Design the stub axle that joins a gear motor to the wheel of a robot working in sewage and grit. Distances run outward from the motor-side face of the inner bearing. Two bearings of 10 mm bore and 5 mm width start at 0 and 10, with a loose spacer between. A 14 mm lip seal covers 17.8 to 24.8. The motor's boss ends at -3.5, and its 6 mm D-shaft, 5.5 across its flat, reaches in to 11.5, with its flat starting at -0.5. The wheel's hub has a 12.05 mm hexagonal socket from 25.8 to 30.5, where it bears on the axle's end face round a 7 mm hole, and an M6 lock nut ends at 43.5 and is tightened to 5 N m. The motor gives up to 2 N m, and the tyre up to 150 N across the axis at 33.5. The workshop needs 400 a year.

Grit under a seal lip wears a soft shaft, and sewage rusts a plain one. Stainless 420 can be hardened, so the axle is turned from it and its 14 mm seal track is induction-hardened and ground.

The 10 mm seat runs from a circlip groove at the inner bearing to a shoulder behind the outer one. From that 12 mm shoulder a cone of 20 degrees rises to the track and opens the seal's lip during fitting. The 12 mm hexagon is milled into the end of the track; its corners, 13.9 mm across, stay within 14.

The D-shaped socket is broached. It ends in a 6.4 mm undercut, where the chips break off. That undercut lies under the outer bearing and makes the weakest section in bending: 150 N x 21 mm / 82 mm³ = 39 MPa. At 5 N m the nut pulls about 4.2 kN, which is 207 MPa in the M6 thread, so its root has a small cone instead of a sharp corner.

The model, in FreeCAD:

```python
"""Axle. z = 0 is its motor-side end, 2.2 mm before the inner bearing's motor-side face; the X stations count from the robot's middle, where that face lies at 82.5."""

import math

import FreeCAD as App
import Part
from FreeCAD import Vector

SHAFT_PRESS = 0.005
SMALL_BEARING = (10, 19, 5, 12.9)  # 6800: bore, outside, width, inner ring
INNER_BEARING_X = 82.5
OUTER_BEARING_X = 92.5
AXLE_SEAL, AXLE_SEAL_X, AXLE_SHOULDER_D = (14, 24, 7), 100.3, 12  # a cone of 20 degrees leads from the shoulder to the seal's track
AXLE_START_X, HEX_X, HEX_END_X, AXLE_END_X, HEX_AF, AXLE_THREAD, AXLE_ROOT = 80.3, 108, 113, 127, 12, 6, 0.4  # the 12 mm hexagon of model-car wheels
AXLE_BORE_D, AXLE_BORE_FLAT, AXLE_MOUTH_L, AXLE_BORE_L, AXLE_PILOT_D, AXLE_PILOT_L = 6.05, 2.54, 2, 11, 5, 17
AXLE_RELIEF_D, AXLE_RELIEF_END = 6.4, 14.7  # the broach runs out into this undercut, where its chips break off
AXLE_CLIP = dict(groove=9.6, t=1)  # DIN 471, 10 x 1


def half_section(points):
    """The face that a turned piece is revolved from: (radius, z)."""
    corners = [Vector(r, 0, z) for r, z in points]
    return Part.Face(Part.makePolygon(corners + corners[:1]))


def axle_line():
    """The outside as turned and ground, from the motor's end."""
    seat, track, thread = (SMALL_BEARING[0] + SHAFT_PRESS) / 2, AXLE_SEAL[0] / 2, AXLE_THREAD / 2
    clip, shoulder, seal, wheel, end = (x - AXLE_START_X for x in (INNER_BEARING_X, OUTER_BEARING_X + SMALL_BEARING[2], AXLE_SEAL_X, HEX_END_X, AXLE_END_X))
    groove, gap = AXLE_CLIP["groove"] / 2, AXLE_CLIP["t"] + 0.1
    return [(seat - 0.3, 0), (seat, 0.3), (seat, clip - gap), (groove, clip - gap), (groove, clip), (seat, clip), (seat, shoulder), (AXLE_SHOULDER_D / 2, shoulder), (track, seal),
            (track, wheel - 0.6), (track - 0.6, wheel), (thread + AXLE_ROOT, wheel), (thread, wheel + AXLE_ROOT), (thread, end - 0.7), (thread - 0.7, end)]


def axle_socket():
    socket = Part.makeCylinder(AXLE_BORE_D / 2, AXLE_BORE_L)
    flat = Part.makeBox(AXLE_BORE_D, 2, AXLE_BORE_L, Vector(-AXLE_BORE_D / 2, AXLE_BORE_FLAT, 0))
    return socket.cut(flat)


line, pilot, relief, mouth = axle_line(), AXLE_PILOT_D / 2, AXLE_RELIEF_D / 2, AXLE_BORE_D / 2
axle = half_section([(0, AXLE_PILOT_L + 1.5), (pilot, AXLE_PILOT_L), (pilot, AXLE_RELIEF_END), (relief, AXLE_RELIEF_END), (relief, AXLE_BORE_L), (pilot, AXLE_BORE_L),
                     (pilot, AXLE_MOUTH_L), (mouth, AXLE_MOUTH_L), (mouth, 0.4), (mouth + 0.4, 0), *line, (0, line[-1][1])]).revolve(Vector(0, 0, 0), Vector(0, 0, 1), 360)

hex_z, hex_l = HEX_X - AXLE_START_X, HEX_END_X - HEX_X
hex_r = HEX_AF / 2 / math.cos(math.radians(30))
corners = [Vector(hex_r * math.cos(math.radians(60 * i)), hex_r * math.sin(math.radians(60 * i)), hex_z) for i in range(6)]
hexagon = Part.Face(Part.makePolygon(corners + corners[:1])).extrude(Vector(0, 0, hex_l))
axle = axle.cut(Part.makeCylinder(HEX_AF, hex_l, Vector(0, 0, hex_z)).cut(hexagon))
axle = axle.cut(axle_socket())  # takes the motor's 6 mm D-shaft

result = axle.removeSplitter()
Part.show(result)
```
